An aircraft lands on this surface, and carriers below move bars over it on upright fins 1.5 mm thick and 15 mm long, whose tops are bent outward, away from the other fin of the pair, into tabs 19 mm wide in all. From the centre of the top face, fins run along x at y ±48 between 94 and 268 mm out, and along y at x ±48 between 83 and 268 mm out; the one at +x, +y of the x pair carries wires, is 2.1 mm thick and reaches out to 275 mm. M4 posts can stand at (±85, ±85), (±225, ±225) and at (275, 10) turned in quarters, moving screw heads pass 5.35 mm below the top face, the housing lowered over it has a 500 mm square opening with handles reaching in to 282 mm, a hand may press 100 N anywhere, and 150 are needed a year.

Eight slots have to reach the edge, so that the plate can be lowered over the fins: their tabs don't pass a slot, so the carriers are parked first, with the fins 8 mm outside the 490 mm square. They leave four tongues about 91 mm wide. The plate is 3 mm 5052-H32, laser-cut and powder coated, which leaves 2.35 mm above the screw heads.

Held only at its root, a tongue would sag 10 mm with 100 N at the edge. So the tongues run on past the 490 mm square to 281 mm, under the housing's rim, and each rests on its outer post. Then 100 N in the middle gives 100 x 195/4/137 = 36 MPa and 1.1 mm of sag. The ends pass the handles by 1 mm.

The slots are 4.5 mm wide, 1.5 mm clear of each side of a fin, and 6 mm where the wires pass. The corner fields between them still need a load test. Twelve 4 mm holes take pressed studs, so the surface stays free of screw heads. The outer four lie 6 mm from the tongues' ends, where M4 studs usually ask for about 7 mm, so each end is backed by a block while its stud is pressed in. The cut edges are broken by 0.3 mm for hands and paint.

The model, in CadQuery:

```python
"""Deck."""

import math
import cadquery as cq

PLATE = 3
EDGE_BREAK = 0.3  # on all cut edges but those of the stud holes
DECK = 490
DECK_SLOT = 4.5
WIRED_SLOT = 6
DECK_POSTS = (85, 225)
TONGUE_END = 281
TONGUE_POST = (275, 10)
BAR_FACE = 249
FIN = 48
BAR_TRAVEL = 170
PUSHER_TRAVEL = 159
SIDES = (1, -1)  # the two slots of each pair


def turned(x, y, degrees):
    a = math.radians(degrees)
    return x * math.cos(a) - y * math.sin(a), x * math.sin(a) + y * math.cos(a)


def block(x0, x1, y0, y1, z0, z1, r):
    """A block with its upright edges rounded to r."""
    return (
        cq.Workplane("XY", origin=((x0 + x1) / 2, (y0 + y1) / 2, z0))
        .rect(abs(x1 - x0), abs(y1 - y0))
        .extrude(z1 - z0)
        .edges("|Z")
        .fillet(r)
    )


QUARTERS = (0, 90, 180, 270)
DRIVES = (("pusher", 0), ("pusher", 180), ("bar", 90), ("bar", 270))  # right, left, rear, front
TRAVEL = {"pusher": PUSHER_TRAVEL, "bar": BAR_TRAVEL}
DECK_POST_AT = [turned(s, s, a) for s in DECK_POSTS for a in QUARTERS] + [turned(*TONGUE_POST, a) for a in QUARTERS]


def octagon(half, corner):
    return [turned(half, side * (half - corner), a) for a in QUARTERS for side in (-1, 1)]


def make_deck():
    """The carriers' fins run in its eight slots. The tongue between each pair runs on under the rim, through its parked carrier, to a post."""
    deck = cq.Workplane("XY").polyline(octagon(DECK / 2, 10)).close().extrude(-PLATE)
    for kind, a in DRIVES:
        end = BAR_FACE - TRAVEL[kind] + 1
        slots = [(side, WIRED_SLOT if (a, side) == (0, 1) else DECK_SLOT) for side in SIDES]
        tongue = block(end, TONGUE_END, *[side * (FIN - width / 2) for side, width in slots], -PLATE, 0, r=3)
        deck = deck.union(tongue.rotate((0, 0, 0), (0, 0, 1), a))
        for side, width in slots:
            y = side * FIN
            slot = block(end, end + DECK / 2, y - width / 2, y + width / 2, -PLATE, 0, r=1)
            deck = deck.cut(slot.rotate((0, 0, 0), (0, 0, 1), a))
    deck = deck.faces("<Z or >Z").edges().chamfer(EDGE_BREAK)
    posts = cq.Workplane("XY").pushPoints(DECK_POST_AT).circle(4 / 2).extrude(-PLATE)
    return deck.cut(posts)


result = make_deck()
```
